We need the lid of a robotic mower's electronics tub. It lies under an outer shell, so it sees rain but no sun, and it comes off for service.

Datum: x from the midline, y rearward from the drive axle, z up from the tub's rim. The rim is 2.6 wide. Its centreline lies 1.9 inside an outline with corners (±105, 94), (±172, 52), (±172, −170), (±100, −256), rounded 20. A 3 mm sponge cord seals on it at a height of 2.

Posts for 4.2 screws top out at z 1.5, at (±54.6, 102.5), (±116.2, 97), (±166.5, 65.5), (±180.5, −99), (±160.5, −197), (±50, −264.5).

Cables and a motor rise to z 23 within |x| < 85, y −200 to −30; ahead of that, to y −232, cables rise to z 15 within |x| < 60. The shell allows z 29 back from y −200, falling to 21 at −240.

A cable grommet (16 hole, 3 panel) goes at (−130, −60), a vent (10 hole, 2.5 panel) at (130, −60). 10,000 a year.

The cover must press a soft cord evenly round a long rim, and clear tall parts in the middle. It is moulded in ABS, which is enough in the shade, with 2.5 mm walls; the hood's leaning sides are 3.2 thick.

Twelve ears, 3 mm thick, land on the posts. This stops the cover with 2 mm left for the cord, however hard the screws are driven. The groove's root is 2.7 wide and pinches the 3 mm cord, so it stays in when the cover is lifted. Below that the groove opens to 3.7 and straddles the rim.

The longest gap between screws is 165 mm. An inner lip reaching 8.5 below the rim keeps the edge straight there, and ribs 4.2 deep stiffen the flat parts.

The hood is 200 × 238 at its foot and rises to z 27, with sides leaning 20°. Ahead of y −200 its top falls at 14°, to stay under the shell. Round the grommet the panel is thickened to 3.

The model, in FreeCAD:

```python
"""Inner cover. Heights count from the ground; the tub's rim, the brief's z 0, lies at 152."""

import FreeCAD as App
import Part
from FreeCAD import Vector
from math import atan2, cos, degrees, radians, sin, tan

SIDES = (1, -1)  # left, right
THIN_WALL = 2.5
RIB = 1.8
THIN_CORNER_R = THIN_WALL / 2
DRAFT = 1
LEAST_DRAFT = 0.6
PLAY = 0.2  # between mouldings
LARGE_CLEAR = 4.5
GROMMET_HOLE = 16
GROMMET_T = 3
SHELF_HALF = 180
SHELF_REAR = 114
TUB = [(105, 94), (172, 52), (172, -170), (100, -256)]  # left half, from the rear
TUB_CORNER_R = 20
TUB_TOP = 152
SEAL_INSET = 1.9
GROOVE_W = 3.7
GROOVE_ROOT_W = 2.7
SEAL_SQUEEZED = 2
LIP_T, LIP_DROP, INNER_LIP_DROP = 2, 2.7, 8.5  # the deep inner lip keeps the edge straight between the screws
COVER_Z = TUB_TOP + SEAL_SQUEEZED + THIN_WALL  # top of the flat part
EAR_T, EAR_OUT = 3, 8.5
EAR_PLACES = [(-1, 0.24), (0, 0.1), (0, 0.85), (1, 0.68), (2, 0.25), (3, 0.25)]  # side of the tub, and share of its length
HOOD_W, HOOD_L, HOOD_Y, HOOD_Z, HOOD_DRAFT = 200, 238, -128, 179, 20
HOOD_KNEE_Y, HOOD_FALL = -200, 14  # ahead of the knee it falls with the outer shell
COVER_LEAD = (-130, -60)
VENT_AT = (130, -60)
VENT_HOLE = 10

UP, DOWN = Vector(0, 0, 1), Vector(0, 0, -1)


def slope(angle):
    return tan(radians(angle))


def polar(r, angle):
    return r * cos(radians(angle)), r * sin(radians(angle))


def heading(start, end):
    return degrees(atan2(end.y - start.y, end.x - start.x))


def outline(half):
    """A closed outline from the corners of its left half."""
    return [*half, *((-x, y) for x, y in reversed(half) if x)]


def rounded(centres, r, z):
    """A closed wire at z with round corners, from their centres, counterclockwise."""
    edges = []
    for k, centre in enumerate(centres):
        following = centres[(k + 1) % len(centres)]
        start, end = heading(centres[k - 1], centre) - 90, heading(centre, following) - 90
        lift, out = Vector(0, 0, z), Vector(*polar(r, end), 0)
        edges.append(Part.makeCircle(r, centre + lift, UP, start, end))
        edges.append(Part.LineSegment(centre + lift + out, following + lift + out).toShape())
    return Part.Wire(edges)


def drafted(plan, z0, z1, draft=DRAFT):
    """The plan laid at z0 and drawn to z1, narrowing by the draft."""
    centres, r = plan
    narrow = r - abs(z1 - z0) * slope(draft)
    return Part.makeLoft([rounded(centres, r, z0), rounded(centres, narrow, z1)], True, True)


def edges_at(shape, z):
    """The edges that lie at this height."""
    return [edge for edge in shape.Edges if all(abs(v.Z - z) < 0.01 for v in edge.Vertexes)]


def roots(shape, z):
    """The edges round all that stands on the level face at this height."""
    level = [face for face in shape.Faces if all(abs(v.Z - z) < 0.01 for v in face.Vertexes)]
    return [edge for face in level for wire in face.Wires if not wire.isSame(face.OuterWire) for edge in wire.Edges]


def eased(body, z, r):
    """The body with its edges at this height rounded."""
    return body.makeFillet(r, edges_at(body, z))


def plate(length, width, corner):
    """A rectangle with round corners: their centres and radius."""
    x, y = length / 2 - corner, width / 2 - corner
    return [Vector(x, y, 0), Vector(-x, y, 0), Vector(-x, -y, 0), Vector(x, -y, 0)], corner


def rib(start, end, z0, z1, thick=RIB):
    """A rib between two points in plan, hanging from z0 down to z1."""
    start, end = Vector(*start, 0), Vector(*end, 0)
    half, height = (end - start).Length / 2, z0 - z1
    inset = height * slope(LEAST_DRAFT)
    body = Part.makeWedge(-half, 0, -thick / 2, -thick / 2 + inset, -half + inset,
                          half, height, thick / 2, thick / 2 - inset, half - inset)
    turn = App.Rotation(UP, heading(start, end)) * App.Rotation(Vector(1, 0, 0), -90)
    body.Placement = App.Placement((start + end) * 0.5 + Vector(0, 0, z0), turn)
    return body


def tub_plan(inset):
    """The tub's outline, drawn in by the inset: the centres of its corners and their radius."""
    corners, centres = [Vector(x, y, 0) for x, y in outline(TUB)[::-1]], []
    for k, corner in enumerate(corners):
        u = (corner - corners[k - 1]).normalize()
        v = (corners[(k + 1) % len(corners)] - corner).normalize()
        centres.append(corner + (v - u) * (TUB_CORNER_R / u.cross(v).z))
    return centres, TUB_CORNER_R - inset


def tub_ears():
    """The cover's screws round the tub: each one's place, and the point on the wall that it is tied to."""
    corners, ears = outline(TUB), []
    for k, share in EAR_PLACES:
        a, b = Vector(*corners[k], 0), Vector(*corners[k + 1], 0)
        foot, out = a + (b - a) * share, Vector(a.y - b.y, b.x - a.x, 0).normalize()
        ears += [[Vector(side * p.x, p.y, 0) for p in (foot + out * EAR_OUT, foot - out * (LIP_T / 2))] for side in SIDES]
    return ears


def hood(inset):
    """The raised middle of the inner cover, over the motor and the cables."""
    bottom = COVER_Z - 1 - inset
    body = drafted(plate(HOOD_W - 2 * inset, HOOD_L - 2 * inset, 30 - inset), bottom, HOOD_Z - inset, HOOD_DRAFT)
    body.translate(Vector(0, HOOD_Y, 0))
    fall = App.Rotation(Vector(1, 0, 0), HOOD_FALL)
    above = Part.makeBox(2 * HOOD_W, HOOD_L, 50, Vector(-HOOD_W, -HOOD_L / 2, 0))
    above.Placement = App.Placement(Vector(0, HOOD_KNEE_Y, HOOD_Z) - fall.multVec(UP) * inset, fall)
    body = body.cut(above)
    # the edges round the top, without the knee that crosses it
    crest = []
    for edge in body.Edges:
        middle = edge.CenterOfMass
        knee = abs(middle.x) < 1 and abs(middle.y - HOOD_KNEE_Y) < 1
        if all(v.Z > bottom + 1 for v in edge.Vertexes) and not knee:
            crest.append(edge)
    return body.makeFillet(THIN_CORNER_R + THIN_WALL - inset, crest)


foot, deep, root, under = TUB_TOP - LIP_DROP, TUB_TOP - INNER_LIP_DROP, TUB_TOP + 2 * PLAY, COVER_Z - THIN_WALL
outside, inside = SEAL_INSET - GROOVE_W / 2, SEAL_INSET + GROOVE_W / 2

skirt, top = [drafted(tub_plan(outside - LIP_T), COVER_Z - EAR_T, z) for z in (foot, COVER_Z)]
cover = skirt.fuse([top, hood(0)]).removeSplitter()
cover = cover.makeFillet(THIN_CORNER_R, roots(cover, COVER_Z))

tabs = []
for ear, wall in tub_ears():
    run = ear - wall
    tab = drafted(plate(run.Length + 5, 10, 4.9), COVER_Z - EAR_T, COVER_Z)
    middle = ear - run * ((run.Length - 5) / 2 / run.Length)
    tab.Placement = App.Placement(middle, App.Rotation(UP, heading(wall, ear)))
    tabs.append(tab)
cover = cover.fuse(tabs).removeSplitter()

cover = cover.cut([
    drafted(tub_plan(outside), foot, root, LEAST_DRAFT),
    drafted(tub_plan(SEAL_INSET - GROOVE_ROOT_W / 2), root, under, LEAST_DRAFT),
])
cover = cover.fuse([
    drafted(tub_plan(SEAL_INSET + GROOVE_ROOT_W / 2), under, root, LEAST_DRAFT),
    drafted(tub_plan(inside), root, deep, LEAST_DRAFT),
]).removeSplitter()

room = eased(drafted(tub_plan(inside + LIP_T), deep - 1, under, LEAST_DRAFT), under, THIN_CORNER_R)
room = room.fuse(hood(THIN_WALL)).removeSplitter()
room = room.makeFillet(THIN_CORNER_R + THIN_WALL, roots(room, under))
stiffeners = [rib((s * (HOOD_W / 2 + 2), y), (s * SHELF_HALF, y), under + 1, foot + 0.5) for s in SIDES for y in (-185, -140, -95)]
stiffeners += [rib((x, HOOD_Y + HOOD_L / 2 + 2), (x, SHELF_REAR), under + 1, foot + 0.5) for x in (-60, 0, 60)]
stiffeners += [rib((-SHELF_HALF, 30), (SHELF_HALF, 30), under + 1, foot + 0.5)]
boss_r, boss_h = (GROMMET_HOLE + 8) / 2, under + 1 - (COVER_Z - GROMMET_T)
boss = Part.makeCone(boss_r, boss_r - boss_h * slope(LEAST_DRAFT), boss_h, Vector(*COVER_LEAD, under + 1), DOWN)
room = room.cut([*stiffeners, boss]).removeSplitter()
cover = cover.cut(room).removeSplitter()

holes = [Part.makeCylinder(LARGE_CLEAR / 2, EAR_T, ear + Vector(0, 0, COVER_Z), DOWN) for ear, _ in tub_ears()]
holes.append(Part.makeCylinder(GROMMET_HOLE / 2, COVER_Z - foot, Vector(*COVER_LEAD, COVER_Z), DOWN))
holes.append(Part.makeCylinder(VENT_HOLE / 2, THIN_WALL, Vector(*VENT_AT, COVER_Z), DOWN))

result = cover.cut(holes).removeSplitter()
Part.show(result)
```
